Slices of hot meat fall over a pan of fat, and they must stay dry. Two loose lids, side by side, cover the pan's inside length of 648 mm; we need 300 a year.

Take the inner edge of the pan's front rim as datum. The rim is flat and 23 mm wide ahead of it. Behind it the pan's wall slopes down and rearward, 0.56 mm for each millimetre of depth. A crossbar of 10 mm diameter runs the pan's length, with its axis 227 mm behind the edge and 26 mm below. Fat drips from a spout 252 mm behind the edge and 16 mm below; it must fall past the lids into the pan. There it stands up to 34 mm below the edge, where an overflow takes it. A loose flare of 1 mm sheet lies on the rim too, from 11 mm ahead of the edge forward.

Each lid bears up to 5 kg of slices. Juice should drain off. Lids are lifted out by hand and washed every day.

The lid hangs on what the pan offers: a 10 mm flat lies on the rim, a slope follows the pan's wall, and the sole rests on the crossbar. Nothing is fastened, so it lifts straight off.

Rim and crossbar alone don't keep the lid from sliding rearward: a push of 6 mm would bring the lip against the spout, and fat would run onto the slices. So two upright tabs of the same sheet, 20 mm wide and 8 mm deep, are welded under the sole with their rear faces 221 mm behind the rim's edge. They meet the crossbar after 1 mm, which leaves 5 mm to the spout.

Flat and lip give the fingers no hold, since the flat lies close on the rim and the spout is 6 mm behind the lip. So a tab 60 mm wide is turned up at the middle of the flat's front edge, to 20 mm above the rim. It reaches no further forward than that edge, and stays 1 mm clear of the flare. A notch at each side, 2 mm wide and 3 mm deep, frees its bend.

The sole falls 5 mm toward the front. Five slots of 30 × 4 mm near the low bend let the juice out. At the rear a lip rises 7 mm to hold the slices back. It ends 246 mm behind the rim's edge, 6 mm short of the spout, so the fat drips behind it.

I fold it from 1 mm stainless 304. It bears on the rim's edge, 15 mm ahead of the front bend, and on the crossbar. Of 50 N spread between front bend and crossbar, 212 mm apart, the rim takes 50 × 106 / 227 = 23.3 N. The moment peaks at 23.3 × 15 + 23.3² × 212 / (2 × 50) = 1500 N mm, and the stress is 1500 / 54 = 28 MPa, far below the 210 MPa or so at which 304 yields.

Each lid is 323 mm wide. That leaves 0.5 mm at the pan's end and 1 mm between the two.

The part in build123d (millimetres):

```python
"""Pan lid, drawn where it lies in the machine: x runs along the pan from its middle, y to the rear, z up.
The inner edge of the pan's front rim lies at y = -392, z = 222."""

import math
from build123d import *

TRAY_T = 1
TRAY_RIM = 222
MEAT_PAN_HALF = 324
LID_FRONT = (-376.8, 196)
LID_REAR = (-154, 201)
LID_LIP = (-146, 208)
FLAT_FRONT = -402
MIDDLE = MEAT_PAN_HALF / 2
GRIP_W = 60
GRIP_H = 20
STOP_Y = -171  # the stops' rear faces, 1 mm ahead of the crossbar
STOP_W = 20
STOP_H = 8
X = Vector(1, 0, 0)
Z = Vector(0, 0, 1)
CUT = Mode.SUBTRACT


def YZ(x=0):
    return Plane.YZ.offset(x)


def outline(*corners):
    """A closed sketch. A third number rounds a corner or, if negative, chamfers it."""
    if sum(a[0] * b[1] - a[1] * b[0] for a, b in zip(corners, corners[1:] + corners[:1])) < 0:
        corners = corners[::-1]
    points, spans = [Vector(c[0], c[1]) for c in corners], []
    for k, (p, corner) in enumerate(zip(points, corners)):
        size = corner[2] if len(corner) > 2 else 0
        back, on = (points[k - 1] - p).normalized(), (points[(k + 1) % len(points)] - p).normalized()
        half = math.radians(back.get_angle(on)) / 2
        reach = size / math.tan(half) if size > 0 else -size
        crown = p + (back + on).normalized() * (size / math.sin(half) - size) if size > 0 else None
        spans.append((p + back * reach, crown, p + on * reach))
    edges = []
    for (a, crown, b), after in zip(spans, spans[1:] + spans[:1]):
        if crown is not None:
            edges.append(Edge.make_three_point_arc(a, crown, b))
        edges += [Edge.make_line(p, q) for p, q in ((a, b if crown is None else a), (b, after[0])) if (p - q).length > 1e-5]
    return Face(Wire(edges))


def rect(u0, u1, v0, v1, r=0):
    return outline((u0, v0, r), (u1, v0, r), (u1, v1, r), (u0, v1, r))


def bend_radius(t):
    return t if t < 3 else t + 1


def left_of(a, b):
    return Z.cross(Vector(b) - Vector(a)).normalized()


def folded(line, t, r=None):
    """The section of a folded strip: the line is one face of it, and the metal lies to its left."""
    near, far, r = [], [], r or bend_radius(t)
    for k, p in enumerate(line):
        before, after = left_of(*line[max(k - 1, 0):][:2]), left_of(*line[min(k, len(line) - 2):][:2])
        q, turn = Vector(p) + (before + after) * (t / (1 + before.dot(after))), before.cross(after).Z
        near.append((*p, (r + t * (turn > 0)) * (abs(turn) > 1e-6)))
        far.append((q.X, q.Y, (r + t * (turn < 0)) * (abs(turn) > 1e-6)))
    return outline(*near, *far[::-1])


LID = Plane((0, *LID_FRONT), X, (0, LID_FRONT[1] - LID_REAR[1], LID_REAR[0] - LID_FRONT[0]))  # its underside, which falls to the front

with BuildPart() as lid:
    extrude(YZ(0.5) * folded([(FLAT_FRONT, TRAY_RIM), (-391.5, TRAY_RIM), LID_FRONT, LID_REAR, LID_LIP], TRAY_T), MEAT_PAN_HALF - 1)
    extrude([LID * rect(x - 15, x + 15, 7, 11, 2) for x in range(42, 283, 60)], TRAY_T, mode=CUT)  # what runs off the slices leaves here
    extrude(YZ(MIDDLE - GRIP_W / 2 - 2) * rect(FLAT_FRONT, FLAT_FRONT + 3, TRAY_RIM, TRAY_RIM + TRAY_T), GRIP_W + 4, mode=CUT)  # frees the grip's bend
    extrude(YZ(MIDDLE - GRIP_W / 2) * folded([(FLAT_FRONT, TRAY_RIM + GRIP_H), (FLAT_FRONT, TRAY_RIM), (FLAT_FRONT + 3, TRAY_RIM)], TRAY_T), GRIP_W)  # the grip
    fillet(lid.edges().filter_by(Axis.Y).group_by(Axis.Z)[-1], 5)  # the grip's upper corners
    stop = outline((-STOP_W / 2, 0), (-STOP_W / 2, -STOP_H, 3), (STOP_W / 2, -STOP_H, 3), (STOP_W / 2, 0))
    extrude([LID.location * Pos(x, STOP_Y - LID_FRONT[0], 0) * (Plane.XZ * stop) for x in (42, 282)], TRAY_T)  # welded on; they keep the lip off the spout

result = lid.part
```
